In a rehabilitation glove, a bellows above the thumb or little finger lengthens under air. This part holds its two ends at a fixed distance, so the digit curls. It lies bonded on cloth.

Datum: x = 0 at the front of the base block, z = 0 on the cloth.

- Base block: x = -18 to 0, standing at z = 1.9. Studs of 3 mm at x = -4 and -14.
- Four clips, centred at x = 11.4, 28.9, 46.4 and 63.9. Feet 13 mm wide and 7 mm long, with a 15.4 x 1.2 mm flange at the cloth.
- Tip cap: x = 75.25 to 85.25, 13 mm wide, standing at z = 1.9. Studs at x = 77.25 and 83.25.
- Flattened stud heads, 5.8 x 1 mm, must not press on the cloth.
- Pull 17.4 N; 28° of bend between clips.
- Bellows crests pass at z = 3.
- 60,000 a year.

It has to bend easily between the clips and hardly stretch. One flat TPU moulding does both, with thin lands as hinges and thick pads as sockets.

- Lands are 1 mm thick, 16 mm wide and 7.3 mm long between the clips' pads. At 28° they strain by 0.5 × 0.49 / 7.3 = 3.4 %. At the 14 mm wide root, 17.4 N makes 1.2 MPa.
- Pads are 19 mm wide and 2.5 mm high, which clears the crests by 0.5 mm. Each clip's pad has a room below for the flange, so a clip enters from underneath and can't be pulled out upward. The opening is 12.7 mm wide and grips the 13 mm foot.
- Rims at the pads' sides rise to 3.4 mm and steady the feet.
- Block and cap stand on 1.9 mm floors. Pockets 1 mm deep take the stud heads flush.

The model, in build123d:

```python
"""Short strip."""

from build123d import *

SHORT = 4
PITCH, CLIP_L, FOLDS, END_FOLDS = 17.5, 7, 4, 3
GAP = PITCH - CLIP_L
FOLD_PITCH = GAP / FOLDS
END_GAP = END_FOLDS * FOLD_PITCH
CLIP_W = 13
FLANGE_W, FLANGE_T, FOOT_SQUEEZE = 15.4, 1.2, 0.3  # the foot that the strip traps and grips
CAP_L = 10
BLOCK_L = 18
STUD_D, STUD_ROOT, STUD_HEAD_D = 3, 0.4, 5.8  # heat-staked flush with the underside of the strip
BLOCK_STUDS, CAP_STUDS = (-4, -14), (2, 8)
STRIP_T, STRIP_W, PAD_W, PAD_TOP, PAD_END, RIM_H, RIM_W = 1, 16, 19, 2.5, 1.6, 3.4, 2.8
TONGUE_W, SEAT_H = 14, 1.9  # the strip's root under the base block, and the height at which block and cap stand
FIT, PLAY = 0.1, 0.2


def clip_xs(clips):
    """The middles of an actuator's clips."""
    return [END_GAP + CLIP_L / 2 + k * PITCH for k in range(clips)]


def cap_x(clips):
    """The back of its tip cap."""
    return clip_xs(clips)[-1] + CLIP_L / 2 + END_GAP


def box(x0, x1, width, z0, z1, frame=Pos(), mode=Mode.ADD):
    with Locations(frame * Pos((x0 + x1) / 2, 0, (z0 + z1) / 2)):
        Box(x1 - x0, width, z1 - z0, mode=mode)


def turned(outline, axis=Axis.X):
    """A solid of revolution from (along, diameter) pairs."""
    with BuildPart(mode=Mode.PRIVATE) as part:
        with BuildSketch(Plane.XY if axis == Axis.X else Plane.ZX):
            Polygon(*[(a, d / 2) for a, d in outline], align=None)
        revolve(axis=axis)
    return part.part


def stud_shank(play=0):
    """(height, diameter) from the strip's pocket up to the flared root."""
    return [(STRIP_T, STUD_D + play), (SEAT_H - STUD_ROOT, STUD_D + play), (SEAT_H + FIT, STUD_D + play + 2 * (STUD_ROOT + FIT)), (SEAT_H + FIT, 0)]


def stud_holes(xs):
    """Holes for studs, and one pocket under the strip for their heads."""
    with BuildPart(mode=Mode.PRIVATE) as holes:
        with BuildSketch(), Locations((sum(xs) / len(xs), 0)):
            SlotOverall(max(xs) - min(xs) + STUD_HEAD_D + 2 * PLAY + FIT, STUD_HEAD_D + 2 * PLAY)
        extrude(amount=STRIP_T)
        with Locations(*[(x, 0) for x in xs]):
            add(turned([(STRIP_T, 0), *stud_shank(PLAY)], Axis.Z))
    return holes.part


def flange_room():
    """Under a pad, for the flange of a clip's foot."""
    with BuildPart(mode=Mode.PRIVATE) as room:
        box(-CLIP_L / 2 - FIT, CLIP_L / 2 + FIT, FLANGE_W + PLAY, 0, FLANGE_T)
    return room.part


def pad(length, floor=0):
    """The raised socket round a foot of that length, about its middle."""
    with BuildPart(mode=Mode.PRIVATE) as part:
        with BuildSketch():
            RectangleRounded(length + 2 * PAD_END, PAD_W, 1.5)
        extrude(amount=PAD_TOP)
        with BuildSketch(Plane.XY.offset(PAD_TOP)), GridLocations(0, CLIP_W + RIM_W, 1, 2):
            RectangleRounded(length + 2, RIM_W - PLAY, 1)
        extrude(amount=RIM_H - PAD_TOP)
        fillet(part.edges().group_by(Axis.Z)[-1], 0.7)
        box(-length / 2, length / 2, CLIP_W - FOOT_SQUEEZE, floor, RIM_H, mode=Mode.SUBTRACT)
    return part.part


clips = SHORT

end = cap_x(clips)
edge = [(-BLOCK_L, TONGUE_W / 2), (0, TONGUE_W / 2), (END_GAP, STRIP_W / 2), (end, STRIP_W / 2)]
with BuildPart() as part:
    with BuildSketch():
        Polygon(*[(x, -y) for x, y in edge], *edge[::-1], align=None)
    extrude(amount=STRIP_T)
    box(-BLOCK_L, 0, TONGUE_W, STRIP_T, SEAT_H)
    with Locations(*[(x, 0) for x in clip_xs(clips)]):
        add(pad(CLIP_L))
        add(flange_room(), mode=Mode.SUBTRACT)
    with Locations((end + CAP_L / 2, 0)):
        add(pad(CAP_L, SEAT_H))
    add([stud_holes(BLOCK_STUDS), stud_holes([end + x for x in CAP_STUDS])], mode=Mode.SUBTRACT)

result = part.part
```
